- Job: carry one pole of a 65 V supply, 32 A at most, from a converter below a cold plate up to an RF amplifier board above it.
- Datum: the converter terminal's vertical contact face, and the height of the board's top face.
- Terminal: an M5 thread, 7.5 mm deep, 46.8 mm below the board's top. Its contact face looks backwards, away from the board.
- Board: its edge is 8 mm in front of the contact face. The supply pad is on top and runs inwards from the edge.
- Passage: a window through the earthed plate, 38 mm wide, from 6 mm in front of the contact face to 8 mm behind it.
- The opposite pole runs through the same window, 18 mm away between centres. The pair is centred in it.
- Assembly: the converter is fixed first. The amplifier then comes down from above with this part already on its board.
- Quantity: 1,600 a year, with no dies.

The shortest way from pad to terminal is over the board's edge and straight down, so one right-angle bend is enough. The bar is laser cut from 1.5 mm copper, bent and silver plated.

- **Section:** 12 × 1.5 mm carries 32 / 18 = 1.8 A/mm². Beside the screw hole 9 mm² remains, which gives 3.6 A/mm².
- **Width:** 12 mm gives the M5 screw's lock washer, 9.2 mm across, support all round. It leaves 6 mm between the two poles and 4 mm to the window's sides.
- **Foot:** it overlaps the board by 11 mm, so the solder joint covers 11 × 12 = 132 mm².
- **Upright:** its front face lies in the plane of the terminal's contact face, so the screw clamps it without bending it.
- **Hole:** 6 mm for an M5 screw. The bar is already soldered when the amplifier comes down, and 0.5 mm a side takes up differences between board and converter.

The part in OpenSCAD (millimetres):

```openscad
// Busbar.

$fn = 96;
eps = 0.01;

CLEAR_5 = 5.5;

PLATE_Z = 58;
PLATE_T = 20;
TOP = PLATE_Z + PLATE_T / 2;
AMP = [96, 140, 0.8];
SPREADER_T = 8;
AMP_TOP = TOP + SPREADER_T + AMP[2];  // top faces of the amplifier boards
BAR = [12, 1.5];
BAR_Z = 30;

width = BAR[0];
t = BAR[1];
drop = BAR_Z - AMP_TOP;

function arc(c, r, from, to, n = $fn / 4) =
    [for (i = [0:n]) let (a = from + (to - from) * i / n) c + r * [cos(a), sin(a)]];

// A strip bent once, from y = back down to z = bottom, with its outer corner at (t, t).
module folded(back, bottom, width, t) {
    radius = 1.5 * t;  // of the middle line
    centre = [t / 2 - radius, t / 2 - radius];
    rotate([90, 0, 90])
        linear_extrude(width, center = true)
            polygon(concat(
                [[back, 0], [back, t]],
                arc(centre, radius + t / 2, 90, 0),
                [[t, bottom], [0, bottom]],
                arc(centre, radius - t / 2, 0, 90)
            ));
}

difference() {
    folded(-19, drop - 8, width, t);
    translate([0, -eps, drop])
        rotate([-90, 0, 0])
            cylinder(d = CLEAR_5 + 0.5, h = t + 2 * eps);
}
```
